This part keeps road spray off the inboard face of a 280 mm brake disc and keeps the disc's heat off a rubber boot below the axle. Measure from the axle line and wheel face: rearward, up, outboard.

The disc's inboard face is at −43; stay at least 2.5 mm from it. Three M6 pads on the wheel carrier hold the part, with faces at (75, 19, −59), (−6, 88, −56.5) and (−44, −70, −56.5). The screws have 18 mm washers, and washer plus head stand 4.9 mm high.

Leave the centre open for the hub and the front open for the caliper. A ball joint centred at (−12, −110.5) has a plate that swings out to about z −50 at full lock, around 35 mm behind the axle. Expect stones, salt and vibration. We need 200,000 a year.

Heat from the disc, stones and 200,000 a year point to sheet steel: DC01, 1 mm thick, blanked from coil, pressed in one hit, trimmed, pierced and painted. Everything is therefore one thickness with sloping walls.

The main face lies at −53, 10 mm from the disc. Over the ball joint's plate it rises in a bulge to −46.5, with a small dimple at −46, which leaves 3 mm to the disc. A notch in the lower edge opens the sheet at the joint itself.

A sheet this thin and over 300 mm high would drum, so the edge slopes back 10 mm to a narrow lip, and radial ribs 2.5 mm deep cross the face. The screws sit on sunk areas at −55.5 and −58, so their heads stay at least 7.6 mm from the disc. The holes are 6.6 mm, for M6.

The model, in CadQuery:

```python
"""Shield."""

import cadquery as cq
from math import acos, atan2, cos, degrees, hypot, radians, sin, tan

SHEET = 1
FACE, SHELF, POCKET, CROWN, LIP = -53, -55.5, -58, -46.5, -63  # levels of the outboard face
DISH_R, DISH_FLATS, RIM_SLOPE, LIP_W, TAB_AT = 158, [(76, 142), (-78, 150)], 65, 2.5, 9  # flats: angle and distance
SHELF_AT, SHELF_R = (4, 12), 96
RIB_FROM, RIB_PITCH, RIB_ENDS, RIB_W, WALL_SLOPE = -56, 23, (138, 142, 142, 142, 140, 128), 4, 40
SCREW_POCKET = [(30, -10, 8), (62, -18, 20), (99, 20, 13), (66, 68, 40), (28, 96, 10)]
BULGE_TOP = [(-20, -84, 12), (-37, -100, 20), (-56, -155.5, 8), (42, -154, 8), (46, -94, 14), (16, -70, 12)]  # room for the joint's plate at full lock
BULGE_FOOT = [(-29, -72, 22), (-52, -92, 30), (-72, -166, 16), (54, -165, 16), (67, -84, 30), (19, -48, 25)]
BULGE_LIP = [(-61, -159, 14), (48, -161.5, 14), (58, -125), (-61, -125)]  # its lower wall ends short of the rim's level
DIMPLE_AT, DIMPLE_R, DIMPLE_H = (24, -111), 10, 0.5
SHIELD_SCREWS = [(75, 19, POCKET), (-6, 88, SHELF), (-44, -70, SHELF)]
CALIPER_GAP = [(-85, 170), (-26, 106, 20), (-20, 74, 8), (22, 72, 10), (45, 80, 10), (57, 35, 30), (60.5, -46, 14), (0, -57.5, 40),
               (-24, -57, 10), (-46, -58, 9), (-57, -71, 9), (-47, -92, 20), (-49, -124, 30), (-60, -146, 12), (-60, -170),
               (-200, -170), (-200, 170)]
JOINT_NOTCH = [(17, -180), (14, -157, 4), (5, -142, 20), (-16, -122, 20), (-33, -118, 7), (-38, -138, 15), (-38, -152, 5), (-25, -156.5, 1.5),
               (-30, -162), (-30, -180)]
SHIELD_HOLE = 6.6
WASHER_D = 18


def outline(corners):
    """A closed wire with rounded corners."""
    points = [cq.Vector(*c[:2]) for c in corners]
    rounds = []
    for k, c in enumerate(corners):
        radius = c[2] if len(c) > 2 else 0
        corner = points[k]
        u = (points[k - 1] - corner).normalized()
        v = (points[(k + 1) % len(points)] - corner).normalized()
        half = u.getAngle(v) / 2
        reach = radius / tan(half)
        middle = corner + (u + v).normalized() * (radius / sin(half) - radius)
        rounds.append((radius, corner + u * reach, middle, corner + v * reach))
    edges = []
    for k, (radius, start, middle, end) in enumerate(rounds):
        edges.append(cq.Edge.makeLine(rounds[k - 1][3], start))
        if radius:
            edges.append(cq.Edge.makeThreePointArc(start, middle, end))
    return cq.Wire.assembleEdges(edges)


def prism(wire, height, taper=0):
    """The solid that rises from a closed wire."""
    face = cq.Face.makeFromWires(wire)
    return cq.Workplane(obj=cq.Solid.extrudeLinear(face, cq.Vector(0, 0, height), taper))


def level(part, z):
    """The edges that lie flat at height z."""
    return part.edges().filter(lambda e: all(abs(e.positionAt(t).z - z) < 0.01 for t in (0, 0.4, 1)))


def meeting(part, tool):
    """The edges along which the walls of a joined or cut tool meet the rest of the part."""
    walls = cq.Compound.makeCompound(tool.faces().vals())
    corners = cq.Compound.makeCompound(tool.edges().vals())

    def on_wall(edge):
        middle = cq.Vertex.makeVertex(*edge.positionAt(0.5).toTuple())
        return middle.distance(walls) < 0.01 and middle.distance(corners) > 0.01

    return part.edges().filter(on_wall)


def knob(radius, height, draft, edge):
    """A low cone with a rounded top edge, for the dimple."""
    cone = cq.Workplane(obj=cq.Solid.makeCone(radius, radius - height * tan(radians(draft)), height))
    return level(cone, height).fillet(edge)


def dish_plan():
    corners = []
    for angle, distance in DISH_FLATS:
        half = acos(distance / DISH_R)
        for a in (radians(angle) + half, radians(angle) - half):
            corners.append((DISH_R * cos(a), DISH_R * sin(a)))
    top_left, top_right, low_right, low_left = corners
    plan = (
        cq.Workplane()
        .moveTo(*top_left)
        .lineTo(*top_right)
        .threePointArc((DISH_R, 0), low_right)
        .lineTo(*low_left)
        .threePointArc((-DISH_R, 0), top_left)
        .close()
        .val()
    )
    return plan.fillet2D(70, plan.Vertices())


def rib_plan():
    """The round shelf with its ribs and the arm to the last screw."""
    x, y, _ = SHIELD_SCREWS[-1]
    # the circle starts under the arm
    ribs = cq.Workplane(cq.Plane((*SHELF_AT, 0), xDir=(x, y, 0), normal=(0, 0, 1))).circle(SHELF_R).extrude(1)
    for k, end in enumerate(RIB_ENDS):
        rib = cq.Workplane(origin=(end - 40, 0, 0)).slot2D(80, RIB_W).extrude(1)
        ribs = ribs.union(rib.rotate((0, 0, 0), (0, 0, 1), RIB_FROM + k * RIB_PITCH))
    arm = (
        cq.Workplane(origin=(x / 2, y / 2, 0))
        .slot2D(1.4 * hypot(x, y) + WASHER_D + 8, WASHER_D + 8, degrees(atan2(y, x)))
        .extrude(1)
    )
    plan = ribs.union(arm).faces("<Z").val().outerWire()
    roots = [v for e in plan.Edges() if e.geomType() == "LINE" for v in e.Vertices()
             if abs(hypot(v.X - SHELF_AT[0], v.Y - SHELF_AT[1]) - SHELF_R) < 0.01]
    return plan.fillet2D(9, roots)


def shield_form(t):
    """The solid under the shield's outboard face, or under a face t further in."""
    def shifted(plan, z, slope):
        """The plan of a sloping wall, moved with the face; a rising wall has a positive slope."""
        if t:
            plan = plan.offset2D(-t * tan(radians(slope / 2)))[0]
        return plan.moved(cq.Location((0, 0, z - t)))

    sections = [shifted(outline(plan), z, WALL_SLOPE + 10).moved(cq.Location((0, t / 3, 0)))
                for plan, z in ((BULGE_TOP, CROWN), (BULGE_FOOT, LIP - 1))]
    bulge = cq.Workplane(obj=cq.Solid.makeLoft(sections, True))
    bulge = level(bulge, CROWN - t).fillet(6 - t)

    form = cq.Workplane(origin=(0, 0, LIP - t - 20)).circle(DISH_R + 35).extrude(20)
    form = form.union(prism(shifted(dish_plan(), LIP, RIM_SLOPE), FACE - LIP, 90 - RIM_SLOPE))
    form = level(form, LIP - t).fillet(2 + t)
    form = level(form, FACE - t).fillet(9 - t)
    for plan, z in ((rib_plan(), SHELF), (outline(SCREW_POCKET), POCKET)):
        recess = prism(shifted(plan, z, -WALL_SLOPE), 3, WALL_SLOPE - 90)
        form = meeting(form.cut(recess), recess).fillet(3 - t)
        form = level(form, z - t).fillet(2 + t)
    form = meeting(form.union(bulge), bulge).fillet(1.8 + t)
    dimple = knob(DIMPLE_R - t / 4, DIMPLE_H, 60, 2 - t)
    return form.union(dimple.translate((*DIMPLE_AT, CROWN - t)))


def shield_blank():
    """The shield's plan as a block through all levels."""
    tab = cq.Workplane(origin=(DISH_R - 7.5, 0, 0)).ellipse(13, 24).extrude(30)
    return (
        prism(dish_plan().offset2D(LIP_W)[0], 30)
        .union(prism(outline(BULGE_LIP), 30))
        .union(tab.rotate((0, 0, 0), (0, 0, 1), TAB_AT))
        .cut(prism(outline(CALIPER_GAP), 30))
        .cut(prism(outline(JOINT_NOTCH), 30))
        .translate((0, 0, LIP - 5))
    )


shield = shield_blank().intersect(shield_form(0)).cut(shield_form(SHEET))
for x, y, z in SHIELD_SCREWS:
    shield = shield.cut(cq.Workplane(origin=(x, y, z - 5)).circle(SHIELD_HOLE / 2).extrude(10))

result = shield
```
